- Job: the crossbar of a steel frame from which two robot arms hang over a kitchen worktop.
- Datum: middle of its length, x to the right.
- Two outriggers, 80 mm square, are welded to its rear face at x = ±950. Posts of the same size stand on it there and carry a wall cabinet.
- The arms hang from 170 x 130 mm steel plates, welded underneath at x = −650 and +600.
- Each arm, with column and load, weighs 20 kg. An emergency stop halts both and adds up to 62 N m at each, about any axis.
- The arms work 0.9 m below. The beam's twist may move them 0.3 mm there.
- Each arm's lead goes straight up through the beam at the plate's centre. Its plug is 20 mm across, and a bush 1.5 mm thick lines the hole.
- Cameras sit underneath at x = −110 and +360, each on two M5 screws 56 mm apart.
- Indoors, in kitchen steam.
- 30 a year.

Twist decides the section, not strength. A closed tube resists it far better than an open channel, and its flat faces suit the welded joints. I take 80 x 80 x 5 mm S235, matching the outriggers.

With 62 N m at each arm, it twists most at the right-hand one: 62,000 × (285 + 55) / (80,000 × 2.1 million) = 0.000125 rad, or 0.11 mm at 0.9 m. A 60 x 60 x 4 tube would twist three times as far, 0.34 mm, and miss the allowance.

Bending from the arms' and its own weight is 98 N m at the right-hand arm, where the lead holes weaken the section. Adding the full stop torque there gives 160,000 / 25,400 = 6 MPa.

The tube is sawn to 1,980 mm, so its ends finish flush with the outriggers' outer sides. Two 25 mm holes go through top and bottom walls, leaving 22 mm inside the bushes for a 20 mm plug. Four M5 threads in the lower wall take the cameras; 5 mm of steel is thread enough. Bare S235 rusts in steam, so the frame is painted once it is welded.

The model, in build123d:

```python
"""Beam."""

from build123d import *

COLUMN_X = {"left": 0, "right": 1250}
CAMERA_X = (540, 1010)
CAMERA_SCREW_X = 28
FRAME_TUBE = 80
FRAME_WALL = 5
UPRIGHT_X = (-300, 1600)
LEAD_WAY = 25
BEAM_L = UPRIGHT_X[1] - UPRIGHT_X[0] + FRAME_TUBE
DOWN = (Align.CENTER, Align.CENTER, Align.MAX)
FLIP = Rot(180, 0, 0)


def drill(d, depth):
    """Holes down from the active locations."""
    Cylinder(d / 2, depth, align=DOWN, mode=Mode.SUBTRACT)


def box_tube(length, w=FRAME_TUBE, h=FRAME_TUBE, wall=FRAME_WALL):
    """Along x, about its middle."""
    with BuildPart(mode=Mode.PRIVATE) as tube:
        with BuildSketch(Plane.YZ):
            RectangleRounded(w, h, wall + 1)
            RectangleRounded(w - 2 * wall, h - 2 * wall, 1, mode=Mode.SUBTRACT)
        extrude(amount=length / 2, both=True)
    return tube.part


def beam_holes():
    return [(x - sum(UPRIGHT_X) / 2, 0, FRAME_TUBE / 2) for x in COLUMN_X.values()]


def camera_screws(x, z):
    return [Pos(x + side * CAMERA_SCREW_X, 0, z) * FLIP for side in (1, -1)]


def camera_holes():
    return [place for x in CAMERA_X for place in camera_screws(x - sum(UPRIGHT_X) / 2, -FRAME_TUBE / 2)]


with BuildPart() as piece:
    add(box_tube(BEAM_L))
    with Locations(*beam_holes()):
        drill(LEAD_WAY, FRAME_TUBE)
    with Locations(*camera_holes()):
        drill(5, FRAME_WALL)

result = piece.part
```
